Between a motor's rotor and the end of its shaft goes a piece that sets the rotor's position along the axis. The magnets must be centred in the windings. The distance needed is 2 mm nominal, but it is measured on each build.

The shaft's end face is 115 mm across, with a 95 mm spigot, 5 long, that must still centre the rotor. Twelve M5 screws on a 105 circle, every 30 degrees from 15, clamp rotor and piece to the shaft. A 4 mm dowel at 120 degrees on the same circle clocks the rotor. Three M5 jacking screws in the rotor, at 60, 180 and 300 degrees, push against this piece when the motor comes off.

Peak torque is 330 N m, carried by friction. Keep within 140 mm diameter. 40 a year.

Thickness is the one size that matters, and it differs from build to build. The washer is therefore a flat ring of C45 steel, cut by laser from thicker sheet and ground on both faces to the measured distance, 2 mm nominal. Grinding also makes the faces parallel, so the rotor isn't tilted.

The 95.5 mm bore clears the spigot, of which 3 mm, edge included, still stands out to centre the rotor. The outside is 118, so the shaft's whole end face is covered.

Twelve 5.5 mm holes pass the screws. At 330 N m each screw's share is 330 / 0.0525 / 12 = 524 N, which needs about 4.4 kN of clamping at a friction of 0.12. That is well within an M5 screw of class 12.9. The dowel's hole is 4.3, because the dowel only clocks the rotor. The three jacking places fall midway between screw holes, on solid steel.

CAD program (build123d, mm):

```python
"""Rotor washer."""

import math
from typing import NamedTuple
from build123d import *

END_D = 115
END_SPIGOT = (95, 5)
END_SCREW_R = 52.5
WASHER_T = 2
ROTOR_DOWEL = (4, 16, 8)
DOWEL_PLAY = 0.3
CLEARANCE = {3: 3.4, 4: 4.5, 5: 5.5, 6: 6.6, 8: 9, 12: 13.5}
COUNTERBORE = {3: 6, 5: 9.5, 6: 11, 8: 15}


class Holes(NamedTuple):
    """Like holes in one face, whose z points out of the metal. d is drilled to depth; tap is the thread's size."""
    name: str
    face: Plane
    spots: list
    d: float
    depth: float
    through: bool = False
    tap: float = 0
    thread: float = 0
    counterbore: tuple = None
    countersink: float = 0
    reamed: bool = False
    pitch: float = 0


def clear(name, face, spots, size, depth, sunk=0, countersunk=False):
    return Holes(name, face, spots, CLEARANCE[size], depth, True, counterbore=(COUNTERBORE[size], sunk) if sunk else None, countersink=2.24 * size * countersunk)


def drill(*groups):
    """Cuts holes into the part in hand. A blind hole ends in the drill's point."""
    tools = []
    for h in groups:
        r, end = h.d / 2, -h.depth - 0.1 * h.through
        wall = [(r, end), (0, end if h.through else end - r / math.tan(math.radians(59)))]
        if h.tap:
            wall = [(h.tap / 2, 0.1)] + ([(h.tap / 2, end), (0, end)] if h.thread >= h.depth else [(h.tap / 2, -h.thread), (r, -h.thread), *wall])
        elif h.counterbore:
            wall = [(h.counterbore[0] / 2, 0.1), (h.counterbore[0] / 2, -h.counterbore[1]), (r, -h.counterbore[1]), *wall]
        else:
            wall = [(r, 0.1), *wall]
        if h.countersink:
            mouth = wall[0][0]
            wall = [(h.countersink / 2 + 0.1, 0.1), (mouth, mouth - h.countersink / 2), *wall[1:]]
        tool = Solid.revolve(Face(Wire.make_polygon([(x, 0, z) for x, z in [(0, 0.1), *wall]])), 360, Axis.Z)
        tools += [tool.moved(h.face.location * Pos(spot)) for spot in h.spots]
    if tools:
        add(tools, mode=Mode.SUBTRACT)


def polar(r, angle):
    return r * math.cos(math.radians(angle)), r * math.sin(math.radians(angle))


def circle(r, count, start=0):
    return [polar(r, start + 360 * k / count) for k in range(count)]


def top(z):
    return Plane.XY.offset(z)


def broken(profile):
    """The corners of a half section; a third number is the chamfer at that corner."""
    points = []
    for k, (r, z, *edge) in enumerate(profile):
        for other in (profile[k - 1], profile[(k + 1) % len(profile)]) if edge else ():
            share = edge[0] / math.dist((r, z), other[:2])
            points.append((r + (other[0] - r) * share, z + (other[1] - z) * share))
        points += [] if edge else [(r, z)]
    return points


def section(profile):
    return Face(Wire.make_polygon([(r, 0, z) for r, z in broken(profile)]))


def ring(bore, outside, length, edge=0.5):
    return [(r, z, edge) if edge else (r, z) for r, z in ((bore / 2, 0), (outside / 2, 0), (outside / 2, length), (bore / 2, length))]


ROTOR_SCREWS = circle(END_SCREW_R, 12, 15)
ROTOR_DOWEL_AT = [polar(END_SCREW_R, 120)]


def rotor_holes(t):
    return [clear("rotor screws", top(t), ROTOR_SCREWS, 5, t), Holes("dowel", top(t), ROTOR_DOWEL_AT, ROTOR_DOWEL[0] + DOWEL_PLAY, t, True)]


ROTOR_WASHER = ring(END_SPIGOT[0] + 0.5, END_D + 3, WASHER_T, 0)
ROTOR_WASHER_HOLES = rotor_holes(WASHER_T)

with BuildPart() as washer:
    revolve(section(ROTOR_WASHER), Axis.Z)
    drill(*ROTOR_WASHER_HOLES)

result = washer.part
```
